- Job: head of a display stand. It holds a bare drone frame of about 0.5 N, pitched 35° nose down, and releases it by hand without tools.
- Datum: middle of the frame's flat underside; x across, y aft, z square to the underside.
- The frame's lower plate is 2 mm thick. Its window has corners at (0, −2.3), (±4.6, −6.9) and (±3.2, −13), with radii of 2, 3 and 2.2 mm. The web behind it starts at y −3.1 on the centre line.
- Above that plate there is free space aft of y −9, up to the next plate at z 5.
- Screw heads 5.7 mm across stand 1.15 mm proud of the underside at (±6, −19.5).
- The stand's rod is 2.4 mm thick and vertical. Its axis passes through the datum and it ends 2.2 mm short of it.
- If a battery is left on, the weight may act as far forward as y −25.
- Indoor shelf; 500 a year.

The frame would slide off a plain seat, since 35° needs a friction of 0.70. So a hook rises aft at 35° through the window and laps 1.7 mm over the web. The frame's weight pulls the web further under it, and a hand frees it up and aft.

The hook is 4.4 mm high, which leaves 0.6 mm under the next plate. Its top is bevelled to 3.4 mm wide, so it finds the window when the frame comes down a little to one side.

A spine 5.2 mm wide passes between the screw heads with 0.55 mm to spare on each side. It reaches y −27, ahead of the furthest load. Wings 16 mm wide steady the frame against roll.

The slanted socket is 2.7 mm across, which leaves room for glue round the rod.

I print it in PETG: the slanted hook and socket need no tooling at this volume. It stands on the flat bottom of the spine, and the wings and ends slope outward from there.

The model, in FreeCAD:

```python
"""Stand saddle. The head of the rod; the frame lies on z = 0. Its hook passes the chin plate's front stack window and laps over the web behind it"""

from math import cos, radians, sin, tan
import FreeCAD as App
import Part
from FreeCAD import Vector

PLATE = 2.0
PITCH = 35                      # nose down
ROD_D = 2.4
SADDLE_DEEP, SADDLE_LAND = 7, 1
SPINE_WIDE, SPINE_FRONT, SPINE_REAR = 5.2, -27, 3.2     # runs between the arm screws, to ahead of where a laden frame's weight falls
WING_WIDE, WING_FRONT, WING_REAR = 16, -14.5, -7.5
SOCKET_END, SOCKET_PLAY = 2.2, 0.3                      # the rod ends this far under the frame
HOOK_ANGLE = 35                 # the hook rises aft at this angle to the plates, so that the frame's weight draws it under
HOOK_HIGH, HOOK_PLAY = 4.4, 0.2
HOOK_TIP = -1.4                 # where it ends, over the web between the stack windows
HOOK_RIDGE = 3.4                # its top is bevelled to this width, and finds the window from 2 mm aside


def both_sides(half):
    """The corners of an outline that is symmetric about x = 0, from those of its +x half."""
    return half + [(-x, y, r) for x, y, r in reversed(half) if x]


STACK_WINDOW = both_sides([(0, 2.3, 2), (4.6, 6.9, 3), (3.2, 13, 2.2)])
KEY_INSIDE = 9


def rounded(corners):
    """A face inside straight lines, with a radius at each corner."""
    points = [Vector(x, y, 0) for x, y, r in corners]
    arcs = []
    for i, corner in enumerate(points):
        r = corners[i][2]
        back = (points[i - 1] - corner).normalize()
        ahead = (points[(i + 1) % len(points)] - corner).normalize()
        half = back.getAngle(ahead) / 2
        inward = (back + ahead).normalize()
        arcs.append((corner + back * (r / tan(half)),
                     corner + inward * (r / sin(half) - r),
                     corner + ahead * (r / tan(half))))
    edges = []
    for i, arc in enumerate(arcs):
        edges.append(Part.LineSegment(arcs[i - 1][2], arc[0]).toShape())
        edges.append(Part.Arc(*arc).toShape())
    return Part.Face(Part.Wire(edges))


def prism(points, along):
    """A polygon, extruded."""
    return Part.Face(Part.makePolygon(points + points[:1])).extrude(along)


lean, rise = SADDLE_DEEP * tan(radians(PITCH)), radians(HOOK_ANGLE)
run = PLATE / tan(rise)         # how far the hook goes aft on its way through the chin plate

spine = prism([Vector(-SPINE_WIDE / 2, y, z) for y, z in (
    (SPINE_FRONT, 0), (SPINE_FRONT, -SADDLE_LAND), (SPINE_FRONT + lean, -SADDLE_DEEP),
    (SPINE_REAR - lean, -SADDLE_DEEP), (SPINE_REAR, -SADDLE_LAND), (SPINE_REAR, 0))],
    Vector(SPINE_WIDE, 0, 0))
wings = prism([Vector(x, WING_FRONT, z) for x, z in (
    (-WING_WIDE / 2, 0), (-WING_WIDE / 2, -SADDLE_LAND), (-SPINE_WIDE / 2, -SADDLE_DEEP),
    (SPINE_WIDE / 2, -SADDLE_DEEP), (WING_WIDE / 2, -SADDLE_LAND), (WING_WIDE / 2, 0))],
    Vector(0, WING_REAR - WING_FRONT, 0))

window = rounded(STACK_WINDOW).rotated(Vector(0, 0, 0), Vector(0, 0, 1), 180)
inside = Part.makeBox(WING_WIDE, KEY_INSIDE + run, 2, Vector(-WING_WIDE / 2, -KEY_INSIDE - run, -1))
profile = window.common(window.translated(Vector(0, -run, 0))).common(inside).Faces[0]
profile = profile.makeOffset2D(-HOOK_PLAY).Faces[0]
hook = profile.extrude(Vector(0, cos(rise), sin(rise)) * (HOOK_HIGH / sin(rise)))
saddle = spine.multiFuse([wings, hook]).removeSplitter()

bevel = prism([Vector(x, SPINE_FRONT, z) for x, z in (
    (HOOK_RIDGE / 2, HOOK_HIGH), (HOOK_RIDGE / 2 + HOOK_HIGH - PLATE, PLATE),
    (HOOK_RIDGE / 2 + HOOK_HIGH - PLATE, HOOK_HIGH))],
    Vector(0, -2 * SPINE_FRONT, 0))
saddle = saddle.cut(bevel).cut(bevel.mirror(Vector(0, 0, 0), Vector(1, 0, 0)))
saddle = saddle.cut(Part.makeBox(WING_WIDE, HOOK_HIGH, HOOK_HIGH, Vector(-WING_WIDE / 2, HOOK_TIP, PLATE)))

down = Vector(0, -sin(radians(PITCH)), -cos(radians(PITCH)))
socket = Part.makeCylinder((ROD_D + SOCKET_PLAY) / 2, 2 * SADDLE_DEEP, down * SOCKET_END, down)

result = saddle.cut(socket).removeSplitter()
Part.show(result)
```
